Under a table's centre top, a part must tie a 28 mm thick fixed rail to the top and carry the pivot of a swinging leg; take x square out from the rail's middle plane, y along it from its centre and depths from the top's underside. Four M6 bolt positions cross the rail at y = ±35 and ±105, 46 mm down, shared with an identical part on its other side, and an upright 11.95 mm pin at x = 60, y = 59 carries a 28 mm thick arm, whose bushes span from 5.3 to 66 mm down and need another 1.5 mm of play below. The arm swings from 4° past square to the rail, leaning toward +y, back through 62.5° toward −y, where it must stop against a face 156 mm from the pin, and a magnet in the arm, 19 mm down, must hold it there; the pin bears 150 N m at any angle, and 4,000 parts are needed a year.

The pin needs support above and below the arm, so I bend a channel from 5 mm S235 steel, with 62.5 mm between its flanges and 72.5 mm over them. The flange centres are 67.5 mm apart, so each pin hole takes 150/0.0675 = 2.2 kN, or 37 MPa on its edge. The two 12 mm holes are reamed together after bending, because bending would throw them out of line.

The upper flange is 270 mm long and reaches x = 108, which steadies the rail under the top. Six countersunk screws hold it. An ear on it turns down into a 32 mm wide tab, the arm's stop.

The lower flange is only a lug, 110 mm wide, centred on the pin. Stress gathers where it leaves the web, so its roots have 5 mm radii. I estimate a little over 200 MPa there, close to the steel's 235 MPa yield, so this is the place to test. Zinc plating keeps off rust.

CAD program (CadQuery, mm):

```python
"""Pivot bracket. x runs out from the fixed rail's middle, and the centre top lies on z = 0."""

import math

import cadquery as cq

FRAME_T = 28
RAIL_DEPTH = 62  # below the legs' tops
OPEN = 4  # an open gate stands so far past square to the fixed rail
SWING = 62.5  # from stowed to open
PIVOT = (60, 59)  # across and along the fixed rail
GATE_GAP = 3  # over a leg
PLAY_UNDER = 1.5
BUSH_BORE = 12
BUSH_T = 1
SHEET_T, BEND_R, SHEET_CORNER = 5, 5, 6
BRACKET_L, FLANGE_TO, LUG_TO, LUG_W = 270, 108, 76, 110  # flange and lug end so far from the fixed rail's middle
ROOT_R = 5  # where the lug leaves the web
TAB_AT, TAB_W, TAB_H, EAR = 156, 32, 28, 32  # the stop of a stowed gate, from its pivot
FLANGE_HOLES = [(42, -120), (42, -10), (42, 126), (68, 126), (98, 40), (96, -120)]  # a driver passes the gate, open or stowed
BOLT_CLEAR = 6.6
BOLTS_AT = (35, 105)
BOLTS_BELOW = 46
SCREW_HOLE, DEEP_SINK = 4.5, 10  # the flange's screw holes and their countersinks
BRACKET_H = GATE_GAP + RAIL_DEPTH + BUSH_T + PLAY_UNDER + SHEET_T
BEND = BEND_R + SHEET_T
WEB_H = BRACKET_H - 2 * BEND
STOWED = cq.Location((*PIVOT, 0), (0, 0, 1), OPEN - SWING)  # the gate, seen from its bracket
TAB = STOWED * cq.Location((TAB_AT, -FRAME_T / 2, 0), (0, 0, 1), -90)
BOLT_YS = [side * y for side in (1, -1) for y in BOLTS_AT]
DIAGONAL = math.sqrt(0.5)  # the middle of a quarter arc, per radius


def web_outline():
    """The flat of a bracket's web, down from its upper bend; two round roots lead into the lug."""
    foot = -BEND - WEB_H
    shoulder = foot + ROOT_R
    left, right = PIVOT[1] - LUG_W / 2, PIVOT[1] + LUG_W / 2
    mid = ROOT_R * (1 - DIAGONAL)
    return (
        cq.Workplane("YZ", origin=(FRAME_T / 2, 0, 0))
        .moveTo(-BRACKET_L / 2, -BEND)
        .lineTo(BRACKET_L / 2, -BEND)
        .lineTo(BRACKET_L / 2, shoulder)
        .lineTo(right + ROOT_R, shoulder)
        .threePointArc((right + mid, shoulder - mid), (right, foot))
        .lineTo(left, foot)
        .threePointArc((left - mid, shoulder - mid), (left - ROOT_R, shoulder))
        .lineTo(-BRACKET_L / 2, shoulder)
        .close()
    )


def tongue(length, width):
    """A flat flange or lug, from its bend along x."""
    return (
        cq.Workplane("XY")
        .box(length, width, SHEET_T, centered=(False, True, False))
        .edges("|Z and >X")
        .fillet(SHEET_CORNER)
    )


def bend(width):
    """A quarter bend from an upright sheet at x = 0 to a flat one under z = 0."""
    return (
        cq.Workplane("XZ", origin=(BEND, 0, -BEND))
        .moveTo(-BEND, 0)
        .threePointArc((-BEND * DIAGONAL, BEND * DIAGONAL), (0, BEND))
        .lineTo(0, BEND_R)
        .threePointArc((-BEND_R * DIAGONAL, BEND_R * DIAGONAL), (-BEND_R, 0))
        .close()
        .extrude(width / 2, both=True)
    )


flange = tongue(FLANGE_TO - FRAME_T / 2 - BEND, BRACKET_L).translate((FRAME_T / 2 + BEND, 0, -SHEET_T))
web = web_outline().extrude(SHEET_T)
lug = (
    tongue(LUG_TO - FRAME_T / 2 - BEND, LUG_W)
    .translate((BEND, 0, 0))
    .union(bend(LUG_W).rotate((0, 0, 0), (1, 0, 0), 180))
    .translate((FRAME_T / 2, PIVOT[1], -BRACKET_H))
)

# the tab, with the ear that carries it
ear = cq.Workplane("XY", origin=(BEND, 0, -SHEET_T)).box(EAR, TAB_W, SHEET_T, centered=(False, True, False))
tab = (
    cq.Workplane("XY", origin=(0, 0, -TAB_H))
    .box(SHEET_T, TAB_W, TAB_H - BEND, centered=(False, True, False))
    .edges("|X and <Z")
    .fillet(SHEET_CORNER)
    .union(bend(TAB_W))
    .union(ear)
)

pivot_bore = cq.Workplane("XY").moveTo(*PIVOT).circle(BUSH_BORE / 2).extrude(-BRACKET_H)
bolt_holes = (
    cq.Workplane("YZ", origin=(FRAME_T / 2, 0, -BOLTS_BELOW))
    .pushPoints([(y, 0) for y in BOLT_YS])
    .circle(BOLT_CLEAR / 2)
    .extrude(SHEET_T)
)

# the flange's screws go in from below, where y runs the other way
underside = cq.Workplane(cq.Plane(origin=(0, 0, -SHEET_T), xDir=(1, 0, 0), normal=(0, 0, -1)))
bracket = (
    flange.union(bend(BRACKET_L).translate((FRAME_T / 2, 0, 0)))
    .union(web)
    .union(lug)
    .union(tab.val().moved(TAB))
    .cut(pivot_bore)
    .cut(bolt_holes)
    .copyWorkplane(underside)
    .pushPoints([(x, -y) for x, y in FLANGE_HOLES])
    .cskHole(SCREW_HOLE, DEEP_SINK, 90, depth=SHEET_T)
)

result = bracket
```
